A levelling link holds the wrist of a foundry manipulator horizontal by pulling on a bracket above the elbow. The link is a flat bar; this part joins the bar to the bracket's pin. Datum: pin axis.

- Pin 60 mm, in two flanged bushes: seat 72 mm, flange 4 mm, each 48 mm long in its seat.
- Bracket plates: 110 mm apart, with the flanges running against them.
- Bar: 120 mm wide, parallel to the pin, and 45 mm thick. It ends 150 mm from the pin.
- Pull: 280 kN with the boom at full reach.
- Permanent joint to the bar.
- 12 a year, exposed to sand and heat.

The bar lies flat, parallel to the pin, so a butt joint would put the whole 280 kN on one seam across its end. I give the eye two prongs that straddle the bar for 150 mm. Four side seams then share the pull: 280,000 / 600 = 470 N per mm.

The slot is 45.2 mm wide, so the 45 mm bar slides in. The eye is 100 mm thick. With two 4 mm flanges it fills 108 of the 110 mm between the bracket's plates, and the bar stands 10 mm proud on each side as land for the welds.

The head is R55 round a 72 bore. Its net section is 38 × 100 mm, 74 MPa on average. Only 19 mm of metal stands beyond the bore, so the local peak is several times that, and this is the place to inspect after the proof load. The piece is flame-cut S355. Through 100 mm the flame strays by a millimetre or more, so the slot is cut undersize and milled from its open end to the bar's measured thickness plus 0.2 mm, and the sides are faced to 100 mm. The seat is bored after welding.

The model, in build123d:

```python
"""Rear link eye."""

import math
from build123d import *

def polar(radius, angle):
    return Vector(radius * math.cos(math.radians(angle)), radius * math.sin(math.radians(angle)))


def turned_by(point, angle):
    return Vector(point).rotate(Axis.Z, angle)


UPPER_ARM = 1800
WELD_GAP = 0.2
BUSH = {100: (115, 38), 80: (95, 38), 60: (72, 28), 40: (50, 28)}  # case-hardened steel; pin: seat, length of the standard bush under its flange; this eye takes longer ones, of 48
REAR_BAR = (120, 45)
REAR_BAR_END = 1650
SMALL_EYE = 55
REAR_EYE_L = 300
LINK_EYE_T, REAR_PRONGS = 100, 45  # the levelling links' eyes


def closed(stations):
    """A face from (start, middle, end) arcs and lone points, with straight lines between them."""
    with BuildSketch() as sketch:
        with BuildLine():
            for here, after in zip(stations, [*stations[1:], stations[0]]):
                if len(here) == 3:
                    ThreePointArc(*here)
                if (after[0] - here[-1]).length > 1e-6:
                    Line(here[-1], after[0])
        make_face()
    return sketch.sketch if sketch.sketch.faces()[0].normal_at().Z > 0 else Sketch([-sketch.sketch.faces()[0]])


def belt(*wheels):
    """The outline that runs anticlockwise round (centre, radius) circles; radius 0 is a corner."""
    wheels, normals, stations = [(Vector(centre), radius) for centre, radius in wheels], [], []
    for (a, ra), (b, rb) in zip(wheels, [*wheels[1:], wheels[0]]):
        normals.append(turned_by((b - a).normalized(), -math.degrees(math.acos((ra - rb) / (b - a).length))))
    for k, (centre, radius) in enumerate(wheels):
        first, last = (math.degrees(math.atan2(n.Y, n.X)) for n in (normals[k - 1], normals[k]))
        stations.append(tuple(centre + polar(radius, first + f * ((last - first) % 360)) for f in (0, 0.5, 1)) if radius else (centre,))
    return closed(stations)


def holes(d, *places):
    with Locations(*places):
        Hole(d / 2)


def slab(sketch, thickness, start=0, mode=Mode.ADD):
    extrude(Pos(0, 0, start) * sketch, thickness, dir=(0, 0, 1), mode=mode)


slot, half = UPPER_ARM - REAR_BAR_END, REAR_BAR[1] / 2 + WELD_GAP / 2
with BuildPart() as part:
    slab(belt(((0, 0), SMALL_EYE), ((REAR_EYE_L, -REAR_PRONGS), 0), ((REAR_EYE_L, -half), 0), ((slot, -half), 0), ((slot, half), 0), ((REAR_EYE_L, half), 0), ((REAR_EYE_L, REAR_PRONGS), 0)), LINK_EYE_T)
    holes(BUSH[60][0], (0, 0))

result = part.part
```
